Beneath a rotary table's platter, one part has to close the oil-filled drive room, seat the spindle's lower bearing and house the ring piston of an air brake. Measured upward from its lower face, on which the brake's cover is fixed, the piston needs walls of 150 and 92 mm diameter, 12 mm deep, and its return spring is held inside them by 18 M3 screws on an 82 mm circle, at 3 mm; a 65 × 75 × 8 mm shaft seal ends at 17.5 mm, a 65 × 100 × 18 mm bearing starts at 18.5 mm, and the cradle meets the part at 16.5 mm, in a 160.6 mm square recess round a 120 mm bore, with M5 threads at x = ±38 and y = ±73.5 mm and an O-ring round the bore's mouth. A 34 mm worm crosses at 47.5 mm height, 72 mm from the spindle's axis; the bearings are preloaded with 2 kN, air comes at 6.9 bar, 8.3 at most, through an M5 hose fitting on top, for which the cradle has a notch, 40 mm wide, from x = -65 mm outward, and we need 300 a year.

Bearing seat and brake cylinder share one axis here, so I put them in one iron casting: a 160 mm square flange, 16.5 mm thick, with a round spigot. It is sand cast round a core, and spigot and bearing seat are turned in one chucking so that they run true to each other.

The spigot fits the cradle's 120 mm bore but steps down to 112 mm above 28 mm. At its upper end, 36.5 mm up, the worm's thread comes within 59 mm of the axis, and a full-width spigot would reach 60 mm.

Only 4.5 mm is left above the cylinder's outer part. That is enough because the cradle backs most of it.

Four M5 screws take the bearing preload, 500 N each, and their heads are sunk so that the cover lies flat. At 8.3 bar the piston pushes with 11,020 mm² × 0.83 = 9.1 kN, which eight M4 threads for the cover share at 1.1 kN each.

The model, in build123d:

```python
"""Brake plate."""

from dataclasses import dataclass
from math import cos, radians, sin, tan
from build123d import *

BEARING_D = 100
BEARING_W = 18
RELIEF_D = 90
SEAL_D, SEAL_W, THROAT, CHAMBER = 75, 8, 67, 120
FRONT_AT = 18.5
FIT = 0.02
BEARING_SEAT = BEARING_D + FIT
SHIM = 0.5                                               # under the bearing's outer ring, picked at assembly for 2 kN of preload
PLATE_W = 160
PLATE_T = 16.5
HUB_D = 92
HUB_Z = 3
PISTON_D = 150
CYLINDER_Z = 12
LEAD_IN = 0.6
LEAD_IN_ANGLE = 20
Z = Vector(0, 0, 1)
G18, G14, G12 = 9.73, 13.16, 20.96                       # pipe threads G1/8, G1/4, G1/2
PITCH = {3: 0.5, 4: 0.7, 5: 0.8, 6: 1, 8: 1.25, 10: 1.5, G18: 0.907, G14: 1.337, G12: 1.814}
CLEAR = {3: 3.2, 4: 4.5, 5: 5.5, 6: 6.6, 8: 9, 10: 11}


@dataclass
class Holes:
    """Like holes: mouths, the way out of the metal, diameter and depth; thread length, counterbore (d, depth)."""
    at: list
    out: Vector
    d: float
    depth: float
    thread: float = 0
    seat: tuple = ()
    ream: bool = False
    fine: float = 0

    @property
    def pitch(self):
        return self.fine or PITCH[self.d]

    @property
    def drill(self):
        core = self.d - self.pitch if self.thread else self.d
        return core if self.ream else round(core + 0.01, 1) if core < 13 else round(2 * core) / 2

    def places(self, lift=0):
        return [Plane(Vector(p) + self.out * lift, z_dir=self.out).location for p in self.at]

    def through(self, thickness, seat=(), gap=0):
        """The clearance holes of the piece that is screwed on here."""
        return Holes([Vector(p) + self.out * (gap + thickness) for p in self.at], self.out, CLEAR[self.d], thickness, seat=seat)


def polar(r, angle):
    return r * cos(radians(angle)), r * sin(radians(angle))


def circle_of(d, count, z, start=0):
    return [(*polar(d / 2, start + 360 * i / count), z) for i in range(count)]


def both(*values):
    return [s * v for v in values for s in (-1, 1)]


HUB_TAPS = Holes(circle_of(82, 18, HUB_Z), -Z, 3, 6.6, 5.5)
ROTARY_COVER_TAPS = Holes(circle_of(159, 4, 0, 20) + circle_of(159, 4, 0, 70), -Z, 4, 13, 10)
PLATE_TAPS = Holes([(x, y, PLATE_T) for x in both(38) for y in both(73.5)], -Z, 5, 14, 11)
PLATE_PORT = Holes([(-70, -9, PLATE_T)], Z, 5, PLATE_T - CYLINDER_Z, PLATE_T - CYLINDER_Z)


def drill(*patterns):
    cutters = []
    for h in patterns:
        tool = Solid.make_cylinder(h.drill / 2, h.depth, Plane((0, 0, 0), z_dir=-Z))
        for d, depth in ([(h.d, h.thread)] if h.thread else []) + ([h.seat] if h.seat else []):
            tool += Solid.make_cylinder(d / 2, depth, Plane((0, 0, 0), z_dir=-Z))
        cutters += [tool.moved(place) for place in h.places()]
    add(cutters, mode=Mode.SUBTRACT)


def steps(start, *lands):
    """The (r, z) corners of a stepped shaft or bore; each land is (diameter, where it ends)."""
    starts = [start] + [end for _, end in lands]
    return [(d / 2, z) for (d, end), begin in zip(lands, starts) for z in (begin, end)]


def turned(outside, inside=None, mode=Mode.ADD):
    inside = inside or [(0, outside[0][1]), (0, outside[-1][1])]
    revolve(Face(Wire.make_polygon([(r, 0, z) for r, z in outside + inside[::-1]])), Axis.Z, mode=mode)


def rounded(x0, x1, y0, y1, r):
    with BuildSketch(mode=Mode.PRIVATE) as s:
        with Locations(((x0 + x1) / 2, (y0 + y1) / 2)):
            RectangleRounded(abs(x1 - x0), abs(y1 - y0), r)
    return s.sketch


FRONT_BORES = [(THROAT, FRONT_AT - 1 - SEAL_W), (SEAL_D, FRONT_AT - 1), (RELIEF_D, FRONT_AT - SHIM), (BEARING_SEAT, FRONT_AT + BEARING_W)]
RUN_IN = LEAD_IN / tan(radians(LEAD_IN_ANGLE))           # each wall of a brake cylinder leads its O-ring in
CYLINDER_WALL = [(PISTON_D / 2 + LEAD_IN, 0), *steps(RUN_IN, (PISTON_D, CYLINDER_Z))]
HUB_WALL = [(HUB_D / 2 - LEAD_IN, HUB_Z), *steps(HUB_Z + RUN_IN, (HUB_D, CYLINDER_Z))]


def brake_cylinder():
    turned(CYLINDER_WALL, [(0, 0), (0, HUB_Z), *HUB_WALL], Mode.SUBTRACT)


PLATE_SPIGOT = (CHAMBER - FIT, 28), (112, FRONT_AT + BEARING_W)   # stepped to clear the worm
PLATE_HOLES = PLATE_TAPS.through(PLATE_T, (9.5, 5.5))


def brake_plate_outline():
    return rounded(*both(PLATE_W / 2, PLATE_W / 2), 6)


with BuildPart() as p:
    extrude(brake_plate_outline(), PLATE_T)
    turned(steps(PLATE_T, *PLATE_SPIGOT))
    turned(steps(0, *FRONT_BORES), mode=Mode.SUBTRACT)
    brake_cylinder()
    drill(HUB_TAPS, PLATE_HOLES, PLATE_PORT, ROTARY_COVER_TAPS)

result = p.part
```
